Tank for a spraying drone: half a litre of water-mixed crop spray, carried lying on its side under a flat tray 44 mm wide. We need 500 a year.

Datum: the closed end, measuring along the length.

- Underside: a pump's rubber saddle, 25 mm wide and 44 mm long, beds flat at 122 to 166 mm. It needs a 12 mm hole at 132.5 mm and a 5 mm hole at 143 mm.
- Top: a 5 mm valve that admits air, at 16 mm.
- Open end: a screw cap with a 40 x 3 mm bottle thread. A strainer 14 mm wide must pass through the mouth.

The rubber parts have grooves for a 1 mm wall. A 38 mm strap holds the tank to the tray. Leave some air above the half litre.

Length up to 240 mm, width up to 75 mm, height up to 65 mm. The liquid's load reaches 12 N in a hard climb. The user should see the level.

A thin hollow body with a threaded neck is a blown part. PET is light and tough, and can be tinted yet still show the level.

The saddle and the tray both want flats, so the body is square, 58 mm across with 12 mm corners. That leaves 34 mm of flat for the 25 mm saddle. The mould parts through two opposite corners, so all four sides slope away from the parting line and release easily.

The body's walls are 1 mm, to suit the grooves. Inside, 56 mm square less its corners over 178 mm gives about 0.54 litres. Shoulder and neck add a little more, which leaves air above the half litre.

A round shoulder leads to the neck, which carries two turns of the 40 x 3 mm thread and opens to 37 mm, wide enough for filling and for the strainer. The total length is 207 mm.

The three holes are drilled after blowing, since their rubber seals need round, clean edges.

The part in FreeCAD (millimetres):

```python
"""Bottle."""

import math
import FreeCAD as App
import Part
from FreeCAD import Vector

BOTTLE_W, BOTTLE_CORNER, BOTTLE_WALL, BOTTLE_BASE_Y = 58, 12, 1, 83
BOTTLE_BODY_L, BOTTLE_SHOULDER, BOTTLE_NECK, BOTTLE_L = 173, 183, 191, 207
SHOULDER_D, NECK_D, NECK_PITCH, THREAD_H, THREAD_AT = 52, 40, 3, 0.8, 198  # 40 x 3 bottle thread
OUTLET_HOLE, VENT_HOLE, VENT_AT = 12, 5, 16
PUMP_Y = -44
INLET_AT = 5.5
RISER_HOLE = 5
OUTLET_AT = 16


def half_section(*points):
    """A closed outline of (radius, z) to revolve about Z."""
    return Part.makePolygon([Vector(r, 0, z) for r, z in points + points[:1]])


def thread_turns(root, crest, start):
    """Two turns of the neck's thread, from its root radius to its crest, beginning on +Y at the height start."""
    sunk = math.copysign(0.3, root - crest)
    helix = Part.makeLongHelix(NECK_PITCH, 2 * NECK_PITCH, root, 0)
    helix.translate(Vector(0, 0, start))
    section = half_section((root + sunk, start - 1), (crest + 0.03, start - 0.4), (crest - 0.03, start + 0.4), (root + sunk, start + 1))
    turns = Part.Wire(helix).makePipeShell([section], True, True)
    turns.rotate(Vector(0, 0, 0), Vector(0, 0, 1), 90)
    return turns


def bottle_body(wall=0):
    """Z runs from the base to the mouth. The corners lie on X and Y, where the mould parts."""
    side, neck = BOTTLE_W - 2 * wall, NECK_D / 2 - THREAD_H - 0.7 * wall
    body = Part.makeBox(side, side, BOTTLE_BODY_L + 7 - 2 * wall, Vector(-side / 2, -side / 2, wall))
    body = body.makeFillet(BOTTLE_CORNER - wall, [e for e in body.Edges if e.BoundBox.ZLength > 1])
    body = body.makeFillet(7 - wall, [e for e in body.Edges if e.BoundBox.ZLength < 1])
    body.rotate(Vector(0, 0, 0), Vector(0, 0, 1), 45)
    r = SHOULDER_D / 2 - wall
    section = half_section((0, BOTTLE_BODY_L + 1), (r + 2.5, BOTTLE_BODY_L + 1), (r + 2, BOTTLE_BODY_L + 6 - wall / 2),
                           (r - 0.5, BOTTLE_SHOULDER - wall / 2), (r - 2, BOTTLE_SHOULDER + 1.5 - wall / 2),
                           (r - 2.5, BOTTLE_NECK - 2 - wall / 2), (neck, BOTTLE_NECK - wall / 2), (neck, BOTTLE_L), (0, BOTTLE_L))
    body = body.fuse(Part.Face(section).revolve(Vector(0, 0, 0), Vector(0, 0, 1), 360))
    if not wall:
        body = body.fuse(thread_turns(neck, NECK_D / 2, THREAD_AT))
    return body


BOTTLE_UP = Vector(1, 1, 0).normalize()
BOTTLE_HOLES = ((BOTTLE_BASE_Y - PUMP_Y + INLET_AT, -BOTTLE_UP, OUTLET_HOLE), (BOTTLE_BASE_Y - PUMP_Y + OUTLET_AT, -BOTTLE_UP, RISER_HOLE),
                (VENT_AT, BOTTLE_UP, VENT_HOLE))  # height, side, diameter

bottle = bottle_body().cut(bottle_body(BOTTLE_WALL))
for at, way, d in BOTTLE_HOLES:
    bottle = bottle.cut(Part.makeCylinder(d / 2, BOTTLE_W, Vector(0, 0, at), way))

result = bottle
Part.show(result)
```
